- Encloses the lower pan bearing under a robot's turning camera head, and holds the seal that keeps rain out of it. A spindle inside carries the head's weight.
- Datum: the top of a round flange, 172 mm across, on the pan axis. It has four 5.5 mm holes on an 82 mm square, for screws from below, and two 5 mm dowels standing 8 mm proud at (30, 46) and (−30, −46).
- Seal: 60 × 72 × 8 mm, running on a 60 mm turning hub.
- A turning rain collar, 92 mm across, has its underside 49 mm above the datum.
- The finished head is leak tested with air through this part.
- IP55, outdoors.
- 120 a year.

The seal has to run true to the hub, so its seat and the dowel holes belong in one solid piece. I mill it from a 6061 block, 104 mm square and 48 mm high, which leaves 1 mm under the turning collar.

The seal's 72 mm seat is bored 8 mm deep from above, over a 68 mm bore that gives it a shoulder and leaves 4 mm round the hub. A sharp mouth can cut the seal's rim as it is pressed in, so the seat's mouth has a lead-in chamfer 1 mm deep, at 20° to the axis; that leaves 7 mm of full seat. Below, the inside opens to 92 mm for a depth of 35 mm. That saves about 285 g and leaves 6 mm walls; the square's corners still have metal for four M5 threads and both dowels.

One dowel sits in a reamed hole, the other in a slot 7 mm long that points at the first. The slot takes up any error in their spacing and still stops rotation.

An M4 port in the front serves the leak test and is then shut by a screw. The outside is powder coated.

The model, in CadQuery:

```python
"""Neck."""

from math import atan2, degrees
import cadquery as cq

PITCH = {3: 0.5, 4: 0.7, 5: 0.8, 6: 1.0}
DOWEL_SLOT = (2, 0.02)
FLANGE_Z = 748
FLANGE_T = 6
NECK, NECK_H, NECK_BORE, NECK_SCREWS = 104, 48, 68, 82
NECK_PORT_Z = 784
NECK_ROOM, NECK_DOWEL, NECK_DOWELS = (92, 35), (5, 14), [(30, 46), (-30, -46)]  # hollowed from below; the dowels centre its seal
PAN_SEAL = (60, 72, 8)
SEAL_LEAD = (1, 0.364)  # depth and width of the chamfer at the seat's mouth: 20 degrees to the axis


def under(body):
    """The body's face at height 0, that looks down; its y is the piece's -y."""
    return body.copyWorkplane(cq.Workplane(cq.Plane((0, 0, 0), (1, 0, 0), (0, 0, -1))))


def tapped(body, spacing, size, depth):
    """Blind threads from below, in a square; the tap drill goes two pitches deeper."""
    body = under(body).rarray(spacing, spacing, 2, 2).circle(size / 2).cutBlind(-depth)
    drill = size - PITCH[size]
    return under(body).rarray(spacing, spacing, 2, 2).circle(drill / 2).cutBlind(-(depth + 2 * PITCH[size]))


def dowel_seats(body, points, d, depth):
    """For a pair of dowels: a reamed hole locates the piece on the first, and a slot in line with both clocks it on the second."""
    (first, second), (longer, wider) = points, DOWEL_SLOT
    angle = degrees(atan2(second[1] - first[1], second[0] - first[0]))
    # the drill goes further than the reamer
    body = under(body).pushPoints([first]).circle(d / 2).cutBlind(-(depth + 0.5))
    body = under(body).pushPoints([first]).circle((d - 0.2) / 2).cutBlind(-(depth + 1))
    return under(body).pushPoints([second]).slot2D(d + longer, d + wider, angle).cutBlind(-(depth + 0.5))


NECK_Z = FLANGE_Z + FLANGE_T
NECK_DOWEL_IN = NECK_DOWEL[1] - FLANGE_T

# room, bore and seal seat
hollow = (
    cq.Workplane("XZ")
    .polyline([
        (0, 0),
        (NECK_ROOM[0] / 2, 0),
        (NECK_ROOM[0] / 2, NECK_ROOM[1]),
        (NECK_BORE / 2, NECK_ROOM[1]),
        (NECK_BORE / 2, NECK_H - PAN_SEAL[2]),
        (PAN_SEAL[1] / 2, NECK_H - PAN_SEAL[2]),
        (PAN_SEAL[1] / 2, NECK_H - SEAL_LEAD[0]),  # a sharp mouth would cut the seal's rim
        (PAN_SEAL[1] / 2 + SEAL_LEAD[1], NECK_H),
        (0, NECK_H),
    ])
    .close()
    .revolve(360, (0, 0), (0, 1))
)

port = cq.Workplane("XZ", origin=(0, -NECK / 2, NECK_PORT_Z - NECK_Z)).circle(4 / 2).extrude(-NECK / 4)

neck = (
    cq.Workplane("XY")
    .box(NECK, NECK, NECK_H, centered=(True, True, False))
    .edges("|Z")
    .fillet(3)
    .cut(hollow)
)
neck = tapped(neck, NECK_SCREWS, 5, 12)
neck = dowel_seats(neck, [(x, -y) for x, y in NECK_DOWELS], NECK_DOWEL[0], NECK_DOWEL_IN)
neck = neck.cut(port)  # a screw shuts it once the head is leak tested

result = neck
```
